Close the top of a toy's lithium battery case for good, so that a child cannot open it. The case below is PP with 0.8 mm walls, 22.6 mm wide and 40.2 mm long, necked to 17.2 mm wide from 13.9 mm behind its centre, with its corners rounded to 1.2 mm.

Heights are from the case's rim. The cell's top is 0.9 mm below it and carries a foam cushion 1.3 mm thick that should be held squeezed. A connector sits 5.3 mm to the left of centre and 16 mm behind it, with its long side lengthwise. Its base, 6.2 x 4 mm, is level with the rim, and its nose, 5 x 2.8 mm with its two right-hand corners cut off by 0.9 mm, rises 5.2 mm. The nose takes the push and pull of plugging in, and must not be built in turned round. The finished case slides up into a guide with 0.2 mm on each side, under a plate 1 mm above the rim. 200,000 a year.

"For good" means a weld, and the case is PP, so the lid is PP too and is joined by ultrasound. Screws could be undone.

It is a 0.8 mm plate to the case's outline, which leaves 0.2 mm under the plate above. Its flat underside lies on the rim and squeezes the cushion from 1.3 to 0.9 mm. The cell is held still and has a little room to swell.

A lip, 0.7 x 0.7 mm, enters the case and forms the shear joint. It is drawn at its welded size; as moulded, its upper 0.4 mm carries 0.12 mm more on its outer face, all round, for the weld to melt, and the rest guides it into the case. Along the left side of the neck it is only 0.4 mm thick, which clears the connector's base by 0.1 mm; at 0.7 mm it would run 0.2 mm into the base. It is broken only behind the base, from 3.2 to 7.4 mm left of centre, where just 0.2 mm is free inside the case's wall. A break right round the connector would leave about 12 mm of the seam unwelded, round the whole left rear corner. A child could bend the lid up there, and the connector pulls on it at the same place. Now 4.2 mm stay unwelded, with the weld running on from both ends.

The nose passes a hole with the same two cut corners and 0.1 mm of play, so it fits one way only, while the wider base is trapped beneath. A 0.5 mm chamfer round the top helps the module find its guide.

The model, in CadQuery:

```python
"""Battery lid. The case's rim lies at z = 15.2 and its centre at x = y = 0; left is +x and the rear is +y."""

import cadquery as cq

DRAFT = 1
FINE_DRAFT = 0.6
WALL = 0.8
PLAY = 0.1
POWER_AT, POWER_TURN = (5.3, 16), 90
POWER_KEY = 0.9
NOSE_L = 5
NOSE_W = 2.8
SOCKET_BASE_L = 6.2
SOCKET_BASE_W = 4
PACK_W, PACK_L, PACK_R, PACK_NECK_W, PACK_SHOULDER = 22.6, 40.2, 1.2, 17.2, 13.9
PACK_PLAN = [(PACK_W / 2, -PACK_L / 2), (PACK_W / 2, PACK_SHOULDER), (PACK_NECK_W / 2, PACK_SHOULDER), (PACK_NECK_W / 2, PACK_L / 2)]
PACK_RIM = 15.2
PACK_TOP = PACK_RIM + WALL
PACK_LEAD_IN = 0.5
LID_LIP_T, LID_LIP_H = 0.7, 0.7  # shear joint of the ultrasonic weld, drawn as welded


def both_sides(half):
    """A closed outline from its left half."""
    return [*half, *[(-x, y) for x, y in reversed(half) if x]]


def walled(half, radius, inset, z0, z1, draft):
    """A block that narrows toward z1; at z0 it lies so far inside an outline, which is given by its left half."""
    outline = cq.Wire.makePolygon([cq.Vector(x, y, z0) for x, y in both_sides(half)], close=True)
    outline = outline.fillet2D(radius, outline.Vertices())
    plan = cq.Workplane("XY", origin=(0, 0, z0)).add(outline).toPending()
    if inset:
        plan = plan.offset2D(-inset)
    return plan.extrude(z1 - z0, taper=draft)


def keyed(length, width, corner):
    """The section of the battery connector: a rectangle with two corners cut off."""
    x, y = length / 2, width / 2
    return both_sides([(x, -y), (x, y - corner), (x - corner, y)])


def power_plan(z):
    """The battery connector's workplane at that height."""
    return cq.Workplane("XY", origin=(*POWER_AT, z)).transformed(rotate=(0, 0, POWER_TURN))


def lid_lip(height):
    """The lip enters the tub and is welded to it; it is thinner beside the socket's base and broken only behind it."""
    foot = PACK_RIM - height
    lip = walled(PACK_PLAN, PACK_R, WALL, PACK_RIM, foot, FINE_DRAFT).cut(
        walled(PACK_PLAN, PACK_R, WALL + LID_LIP_T, PACK_RIM, foot, 0)
    )
    return lip.cut(power_plan(foot).rect(SOCKET_BASE_L + 4 * WALL, SOCKET_BASE_W + 2 * PLAY).extrude(height))


lid = (
    walled(PACK_PLAN, PACK_R, 0, PACK_RIM, PACK_TOP, DRAFT)
    .faces(">Z")
    .edges()
    .chamfer(PACK_LEAD_IN)
    .union(lid_lip(LID_LIP_H))
)

# the hole has the socket's key, so that it can't be built in turned round
lid = lid.cut(
    power_plan(PACK_RIM)
    .polyline(keyed(NOSE_L + 2 * PLAY, NOSE_W + 2 * PLAY, POWER_KEY))
    .close()
    .extrude(PACK_TOP - PACK_RIM)
)

result = lid
```
